Midway along each side of a tray carrier's cage, something must keep 600 x 400 trays from sliding out, yet let staff read the labels.

Datum: the top of the floor ring, a steel tube 25 wide, at mid-length, where the ring has a welded joint and a cross member. Toward each end of the vehicle a guard already stands, its nearest face 252.5 from the datum and its top 305 up. A short 25 mm square link will come from each of these guards, centred 155 up and 115 long, and must find a flat face to meet.

Finish level with the guards' tops. A person may lean outward on the top with 300 N. No open ends or sharp corners; the cage is coated as one. 240 a year.

One bent tube gives two legs and a top rail without a joint or an open end, and a tray's label stays visible through it. I bend S235 square tube, 25 x 25 x 1.5, over a mandrel so that the corners do not collapse. The centreline radius is 37.5, one and a half times the tube.

The legs stand 125 to each side of the middle. Their outer faces are then at 137.5, exactly where the 115 long links end, and their feet land well away from the ring's joint. The opening is 225 wide, so no tray passes.

The top is 305 up, level with the guards. If someone leans on it, two legs share 300 x 292.5 = 88 N m, about 45 MPa each at the feet, without counting on the links. The feet are sawn square and welded to the ring.

CAD program (CadQuery, mm):

```python
"""Side hoop."""

import cadquery as cq

DECK_LOW = 335
DECK_T = 5
DECK_TOP = DECK_LOW + DECK_T
CAGE_TOP = 675
TUBE, GRID_H, TUBE_WALL, TUBE_R = 25, 30, 1.5, 3
TUBE_BEND = 1.5 * TUBE
GRID_TOP = DECK_TOP + GRID_H
GUARD_RISE = CAGE_TOP - TUBE / 2 - GRID_TOP
HOOP_Y = 125


def box_section(w, h, wall):
    inner = (
        cq.Sketch()
        .rect(w - 2 * wall, h - 2 * wall)
        .vertices()
        .fillet(TUBE_R - wall)
        .reset()
    )
    return (
        cq.Sketch()
        .rect(w, h)
        .vertices()
        .fillet(TUBE_R)
        .reset()
        .face(inner, mode="s")
    )


path = (
    cq.Workplane("YZ")
    .moveTo(-HOOP_Y, 0)
    .lineTo(-HOOP_Y, GUARD_RISE - TUBE_BEND)
    .tangentArcPoint((-HOOP_Y + TUBE_BEND, GUARD_RISE), relative=False)
    .lineTo(HOOP_Y - TUBE_BEND, GUARD_RISE)
    .tangentArcPoint((HOOP_Y, GUARD_RISE - TUBE_BEND), relative=False)
    .lineTo(HOOP_Y, 0)
)

result = (
    cq.Workplane("XY", origin=(0, -HOOP_Y, 0))
    .placeSketch(box_section(TUBE, TUBE, TUBE_WALL))
    .sweep(path)
)
```
